We need the rear closure of a robot's elbow. It covers the back of a motor, its plugs and its leads, and a cable conduit enters through it from below.

Datum: the joint face, centred on the motor's axis.

- Joint: a machined face 130 mm wide with flat sides 90 mm high, and top and bottom arched to 142 mm overall. Four M5 threads, 10 mm deep, 110 mm across by 84 mm high.
- The motor stands 30 mm out of the joint. Its leads bend round it up to 51 mm from the axis, 19 mm behind the joint.
- Conduit elbow: M25 x 1.5 with 9 mm of thread, pointing straight up, 25 mm behind the joint.
- Coolant splash, swarf and knocks from rented use. It comes off for service.
- 300 a year.

Knocks and a large conduit thread speak for metal, and 300 a year for a sand casting. In A356 the walls can be thick without much mass at the elbow.

The outline follows the joint face and tapers by 13° over its 48 mm length, so the pattern draws easily. The room inside is round, about 117 mm wide at the joint and 96 mm at its end wall, which is 5 mm thick. Where the leads bend it is still 107 mm wide, against the 102 mm they need.

The tapered underside would give the conduit no square seat. A 36 mm wide boss there is milled flat 69 mm below the axis and tapped M25 x 1.5. At the middle of the thread about 17 mm of metal lies behind that face, more than the elbow's thread needs.

The joint is milled flat for liquid gasket. The screw seats are sunk to 12 mm above the joint, so M5 x 20 screws do and their heads lie out of harm's way.

The model, in build123d:

```python
"""Rear cap; z = 0 on its joint face and runs rearward, y up."""

import math
from collections import namedtuple
from functools import cache
from build123d import *

STOCK = 3  # on the machined faces of castings
DRAFT = 1.2
PITCH = {3: 0.5, 4: 0.7, 5: 0.8, 6: 1, 8: 1.25, 10: 1.5, 12: 1.75, 14: 2, 20: 1.5, 25: 1.5, 70: 2}
TAP_DRILL = {3: 2.5, 4: 3.3, 5: 4.2, 6: 5, 8: 6.8, 10: 8.5, 12: 10.2, 14: 12, 20: 18.5, 25: 23.5}
CLEARANCE = {3: 3.4, 4: 4.5, 5: 5.5, 6: 6.6, 8: 9, 10: 11, 14: 15.5, 16: 18}
MARK = 4  # width of the zero marks: at each joint's zero a gauge of this thickness enters a notch in both links
DRILL_POINT, JIG_POINT = 140, 118  # carbide; the high-speed steel drills that make plain blind holes
ADD = Mode.ADD
CUT = Mode.SUBTRACT


def top(z, x=0, y=0):
    return Plane((x, y, z), (1, 0, 0), (0, 0, 1))


def under(z, x=0, y=0):
    return Plane((x, y, z), (1, 0, 0), (0, 0, -1))


def near(y, x=0, z=0):
    return Plane((x, y, z), (1, 0, 0), (0, -1, 0))


def corners(w, h):
    return [(w / 2, h / 2), (-w / 2, h / 2), (-w / 2, -h / 2), (w / 2, -h / 2)]


def outline(*points):
    """A closed sketch through (x, y) corners; a third number is the corner's radius."""
    with BuildSketch(mode=Mode.PRIVATE) as sketch:
        Polygon(*[p[:2] for p in points], align=None)
        for x, y, r in (p for p in points if len(p) > 2):
            fillet(sketch.vertices().sort_by_distance((x, y, 0))[0], r)
    face = sketch.sketch.face()
    return face if face.normal_at().Z > 0 else -face


def oblong(w, h, r, x=0, y=0):
    return outline(*[(x + u, y + v, r) if r else (x + u, y + v) for u, v in corners(w, h)])


def stadium(length, d, x=0, y=0):
    with BuildSketch(mode=Mode.PRIVATE) as sketch:
        with Locations((x, y)):
            SlotCenterToCenter(length, d)
    return sketch.sketch.face()


def pad(sketch, plane, height, mode=ADD, draft=0):
    """Extrudes a sketch from a work plane; a negative height goes into it."""
    return extrude(plane * sketch, abs(height), dir=plane.z_dir * math.copysign(1, height), taper=draft, mode=mode)


def spin(profile, plane=Plane.XY, mode=ADD):
    """Revolves (diameter, height) corners about the plane's normal; a third number is the corner's radius."""
    half = Plane(plane.origin, plane.x_dir, -plane.y_dir) * outline(*[(p[0] / 2, *p[1:]) for p in profile])
    return revolve(half, Axis(plane.origin, plane.z_dir), mode=mode)


Flat = namedtuple("Flat", "plane w h r above", defaults=(0, STOCK + 3))  # a faced rectangle
Seat = namedtuple("Seat", "plane d depth lead inner above", defaults=(0, 0, 0, STOCK + 3))  # a round seat, or a ring round a spigot
Holes = namedtuple("Holes", "plane spots kind d depth through above", defaults=(False, 0))  # kind: drill, tap, ream, spot
Notch = namedtuple("Notch", "plane length depth")  # a zero mark along the plane's x


def tapped(plane, spots, m, depth, through=False):
    return Holes(plane, spots, "tap", m, depth, through)


def drilled(plane, spots, d, depth):
    return Holes(plane, spots, "drill", d, depth, True)


def spot_faced(plane, spots, d, depth=0, above=0):
    return Holes(plane, spots, "spot", d, depth, False, above)


def pilot_hole(holes):
    """Diameter and full depth of the drill that goes first."""
    if holes.kind == "tap":
        return TAP_DRILL[holes.d], holes.depth + (0.5 if holes.through else 2.5 * PITCH[holes.d])
    if holes.kind == "ream":
        return holes.d - 0.2, holes.depth + 0.5
    return holes.d, holes.depth + 0.5 * holes.through


def places(holes, lift=0):
    return [holes.plane.location * Pos(x, y, lift) for x, y in holes.spots]


def machine(*features):
    """Cuts flats, seats, notches and holes from the part being built."""
    for f in features:
        if isinstance(f, Flat):
            pad(oblong(f.w, f.h, f.r), f.plane, f.above, CUT)
        elif isinstance(f, Seat):
            wall = [(f.d, -f.lead), (f.d + 2 * f.lead, 0), (f.d + 2 * f.lead, f.above)] if f.lead else [(f.d, f.above)]
            spin([(f.inner, -f.depth), (f.d, -f.depth), *wall, (f.inner, f.above)], f.plane, CUT)
        elif isinstance(f, Notch):
            pad(stadium(f.length, MARK, f.length / 2), f.plane.offset(1), -f.depth - 1, CUT)
        else:
            d, depth = pilot_hole(f)
            angle = JIG_POINT if f.kind == "drill" and not f.through else DRILL_POINT
            point = 0 if f.kind == "spot" else d / 2 / math.tan(math.radians(angle / 2))
            wall = [(f.d, -f.depth), (d, -f.depth)] if d != f.d else []
            tool = spin([(0, f.above), (f.d, f.above), *wall, (d, -depth), (0, -depth - point)], mode=Mode.PRIVATE)
            with Locations(*places(f)):
                add(tool, mode=CUT)


def blend(part, radius, test):
    """Rounds the edges of the part being built whose box passes the test."""
    fillet([e for e in part.edges() if test(e.bounding_box())], radius)


def level(axis, value):
    return lambda box: abs(getattr(box.min, axis) - value) < 0.01 and abs(getattr(box.max, axis) - value) < 0.01


BARREL = 142
TAIL = (130, 90)
TAIL_CORNER = 8
CAP_LENGTH, CAP_TAPER, CAP_WALL, CAP_FOOT = 48, 13, 5, 12
CAP_SPOTS = corners(110, 84)


def tail_section(corner):
    """Flat sides with an arched top and bottom."""
    y, z, crown = TAIL[0] / 2, TAIL[1] / 2, BARREL / 2
    with BuildSketch(mode=Mode.PRIVATE) as sketch:
        with BuildLine():
            Line((y, -z), (y, z))
            ThreePointArc((y, z), (0, crown), (-y, z))
            Line((-y, z), (-y, -z))
            ThreePointArc((-y, -z), (0, -crown), (y, -z))
        make_face()
        if corner:
            fillet(sketch.vertices(), corner)
    return sketch.sketch.face()


INLET_AT, CAP_ROOM = 25, (118, 96)
CAP_FACE = Flat(under(0), TAIL[0] + 4, BARREL + 4)
CAP_SCREW_HOLES = drilled(under(0), CAP_SPOTS, CLEARANCE[5], CAP_FOOT + 1)
CAP_SCREW_SEATS = spot_faced(top(CAP_FOOT), CAP_SPOTS, 11, 0, CAP_LENGTH - CAP_FOOT)
INLET_FACE = Flat(near(2 - BARREL / 2, z=INLET_AT), 40, CAP_LENGTH + 12)
INLET_HOLE = tapped(INLET_FACE.plane, [(0, 0)], 25, 22, True)


@cache
def rear_cap_skin():
    with BuildPart() as skin:
        pad(tail_section(0), top(-STOCK), CAP_LENGTH + STOCK, draft=CAP_TAPER)
        blend(skin, TAIL_CORNER, lambda e: e.size.Z > CAP_LENGTH)
        blend(skin, 4, level("Z", CAP_LENGTH))
        pad(oblong(36, 22, 4, 0, 10 - BARREL / 2), top(-STOCK), CAP_LENGTH - 2, draft=DRAFT)
    return skin.part


@cache
def rear_cap_casting():
    with BuildPart() as casting:
        add(rear_cap_skin())
        spin([(0, -STOCK), (CAP_ROOM[0], -STOCK), (CAP_ROOM[1], CAP_LENGTH - CAP_WALL, 3), (0, CAP_LENGTH - CAP_WALL)], mode=CUT)
    return casting.part


with BuildPart() as cap:
    add(rear_cap_casting())
    machine(CAP_FACE, CAP_SCREW_SEATS, CAP_SCREW_HOLES, INLET_FACE, INLET_HOLE)

result = cap.part
```
